Design the inner end of a drone's folding arm; 360 a year. Measure s outward along the arm's axis from above the hinge, in mm.

- Hinge: a 5 mm pin across the arm at s = 0, 16 below the axis, in pressed bushes of 7 mm outside diameter.
- Socket: a saddle 28.2 wide, open below, from a web at s = -7.5 to s = 33. Beside the hinge, washers and springs take 1.9 of that width on each side. The arm folds down 60° and must stop against the web.
- Lock collar: M36 x 1.5 thread within s = 33 to 47, then a 32.6 bore to 62.5 that seals on a 30 x 1.5 O-ring, then a 28.3 bore to 72.
- Arm tube: 25 outside, 23 inside, starting at s = 8, permanently joined.
- Cable plugs 17.6 across must pass through; a 21 mm grommet grips the leads at s = 0 to 6.

Peak thrust is 39 N upward at s = 392.

Thrust makes 15.3 N m about the pin and drives the spigot up into the saddle. I turn and thread it from 6061 bar, then mill the knuckle below.

The body is 28 mm where it bears, from s = 24 outward. Nearer the hinge it is relieved to 27.4, so that small errors in the holes can't jam it. The wall over the 25.2 mm tube bore is thinnest there, 1.1 mm; at s = 24 the moment is 14.4 N m, which makes 25 MPa.

The knuckle is 24.4 mm wide, which leaves room for washers and springs. A heel under it meets the web at 60 degrees.

The tube is bonded over 66 mm. A 3 mm pin backs the bond, through the top wall only, so that the plugs still pass. The O-ring's groove is 30 mm across, in a 32.3 mm land: the ring has 1.3 mm of room and is squeezed 13%. It is anodised, with the fits masked.

The part in CadQuery (millimetres):

```python
"""Arm spigot."""

import math
import cadquery as cq

HINGE_DROP = 16
FOLD = 60
PIN_PRESS = 0.02
BUSH_D = 7
DISC_FITTED = 0.9
DRAG_WASHER_T = 1
WEB_S = -7.5
SADDLE_D = 28.2
CABLE_BORE = 21
THREAD_D = 36
THREAD_S = 33.5
THREAD_END = 47
SPIGOT_D, SPIGOT_END, KNUCKLE_R, HEEL_S, HEEL_L, HEEL_BEVEL = 28, 74, 6, 15, 8, 4
KNUCKLE_W = SADDLE_D - 2 * (DISC_FITTED + DRAG_WASHER_T)
BARREL_D, CROWN_S = 27.4, 24  # the spigot is relieved over the hinge, and touches the saddle only from here outward
LAND_D, LAND_END = 32.3, 60
SEAL_S = 57.5
SEAL_D = 30
SEAL_GROOVE = 2
CROSS_PIN_S = 51
CROSS_PIN_D = 3
CROSS_PIN_L = 8
TUBE_S = 8
BOND_BORE = 25.2


def turned(points):
    """A solid of revolution about X from (along, diameter) points."""
    return (
        cq.Workplane("XZ")
        .polyline([(a, d / 2) for a, d in points])
        .close()
        .revolve(360, (0, 0, 0), (1, 0, 0))
    )


SPIGOT_OUTSIDE = [(0, BARREL_D), (CROWN_S, BARREL_D), (CROWN_S, SPIGOT_D),
                  (THREAD_S, SPIGOT_D), (THREAD_S, THREAD_D), (THREAD_END - 1, THREAD_D), (THREAD_END, THREAD_D - 2), (THREAD_END, LAND_D),
                  (SEAL_S - SEAL_GROOVE / 2, LAND_D), (SEAL_S - SEAL_GROOVE / 2, SEAL_D), (SEAL_S + SEAL_GROOVE / 2, SEAL_D), (SEAL_S + SEAL_GROOVE / 2, LAND_D),
                  (LAND_END - 0.4, LAND_D), (LAND_END, LAND_D - 0.8), (LAND_END, SPIGOT_D), (SPIGOT_END - 0.4, SPIGOT_D), (SPIGOT_END, SPIGOT_D - 0.8)]
HEEL_Z = (WEB_S - (HEEL_S - HEEL_L) * math.cos(math.radians(FOLD))) / math.sin(math.radians(FOLD)) - HINGE_DROP  # it meets the socket's web when folded
SPIGOT_INSIDE = [(SPIGOT_END, BOND_BORE + 0.8), (SPIGOT_END - 0.4, BOND_BORE), (TUBE_S, BOND_BORE), (TUBE_S, CABLE_BORE), (-KNUCKLE_R, CABLE_BORE)]

top, bottom = KNUCKLE_R - HINGE_DROP, -KNUCKLE_R - HINGE_DROP
knuckle = (
    cq.Workplane("XZ")
    .moveTo(0, 0)
    .lineTo(0, top)
    .lineTo(-KNUCKLE_R, top)
    .lineTo(-KNUCKLE_R, bottom + KNUCKLE_R)
    .tangentArcPoint((0, bottom), relative=False)
    .lineTo(HEEL_S - HEEL_L, bottom)
    .lineTo(HEEL_S - HEEL_L, HEEL_Z)
    .lineTo(HEEL_S, HEEL_Z)
    .lineTo(HEEL_S, 0)
    .close()
    .extrude(KNUCKLE_W / 2, both=True)
    .edges("|X")
    .edges("<Z")
    .chamfer(HEEL_BEVEL)
)

hinge = (
    cq.Workplane("XZ", origin=(0, 0, -HINGE_DROP))
    .circle(BUSH_D / 2)
    .extrude(SPIGOT_D / 2, both=True)
)
cross_pin = (
    cq.Workplane("XY", origin=(CROSS_PIN_S, 0, LAND_D / 2))
    .circle((CROSS_PIN_D - PIN_PRESS) / 2)
    .extrude(-CROSS_PIN_L)
)

spigot = (
    knuckle
    .union(turned([(0, 0), *SPIGOT_OUTSIDE, (SPIGOT_END, 0)]))
    .cut(turned([(SPIGOT_END, 0), *SPIGOT_INSIDE, (-KNUCKLE_R, 0)]))
    .cut(hinge)
    .cut(cross_pin)
)

result = spigot
```
